A loose cover plate in a music movement needs a steady push of about 2.5 N downwards to hold a card strip flat, and it rises up to 1 mm when a taped joint passes. The spring enters from the side, through a wall between y 35.2 and 36.0, where y is measured across the strip from its centreline. Two holes, punched to suit it, are centred near x 28.7 and x 39.7 along the strip, 19.4 mm above the base's underside. The plate's catch is at x 28.7, y 0.1 to 0.6, and holds the spring's axis about 18.6 mm up. Outside the wall the base's top is at 4 mm and usable to y 47. The spring must go in and stay in without screws. Indoors, 100,000 a year.

One piece of 1 mm 301 stainless spring wire does the whole job, formed on a wire machine and stress relieved. The long leg reaches 35 mm from the wall to the catch and dips 1.3° to meet it.

At 2.5 N the bending stress at the wall is 2.5 × 35 / 0.098 = 890 MPa, which hard-drawn spring wire carries. A 0.7 mm wire would see about 2,600 MPa. Treated as a plain cantilever, the leg has a rate of about 0.65 N/mm, so the full 1 mm of lift adds no more than about 0.65 N. The leg is bent 10° further than it sits to give the preload.

Outside the wall the wire runs down to a loop that stands on the base at y 45. This takes the turning reaction of the long leg. The other end returns through the second hole as a short hook. The legs are sprung against the holes, so they grip without a fastener.

The part in FreeCAD (millimetres):

```python
"""Guide spring."""

from math import radians, sin, tan
import FreeCAD as App
import Part
from FreeCAD import Vector

CHANNEL = 70.4  # takes the standard 70 mm strip
BASE_T = 4
FRAME_T = 0.8
WIRE_D = 1
WIRE_X = 28.7
HOOK_X = 39.7
WIRE_Z = 19.4
WIRE_BEND = 2
WIRE_TIP_Y = -3.5
WIRE_DIP = 1.3
WIRE_HEEL_Y = 45  # where the spring's loop stands on the base


def wire_z(y):
    return WIRE_Z - ((CHANNEL + FRAME_T) / 2 - y) * tan(radians(WIRE_DIP))


def spring_path():
    """From the tip through the far wall, round a loop that stands on the base, and back in as a hook."""
    wall, heel = CHANNEL / 2 + FRAME_T, (WIRE_HEEL_Y, BASE_T + WIRE_D / 2)
    return [*((WIRE_X, y, wire_z(y)) for y in (WIRE_TIP_Y, wall + 1.5)), (WIRE_X, *heel),
            (HOOK_X, *heel), (HOOK_X, wall + 1.5, WIRE_Z), (HOOK_X, wall - 3, WIRE_Z)]


def rounded_wire(points, radius):
    """A wire through the points, with an arc at each inner corner."""
    edges = []
    start = points[0]
    for before, corner, after in zip(points, points[1:], points[2:]):
        u = (before - corner).normalize()
        v = (after - corner).normalize()
        half = u.getAngle(v) / 2
        setback = radius / tan(half)
        arc_start = corner + u * setback
        arc_mid = corner + (u + v).normalize() * (radius / sin(half) - radius)
        arc_end = corner + v * setback
        edges.append(Part.LineSegment(start, arc_start).toShape())
        edges.append(Part.Arc(arc_start, arc_mid, arc_end).toShape())
        start = arc_end
    edges.append(Part.LineSegment(start, points[-1]).toShape())
    return Part.Wire(edges)


points = [Vector(*p) for p in spring_path()]
path = rounded_wire(points, WIRE_BEND)

profile = Part.Wire(Part.Circle(points[0], points[1] - points[0], WIRE_D / 2).toShape())
result = path.makePipeShell([profile], True, False)
Part.show(result)
```
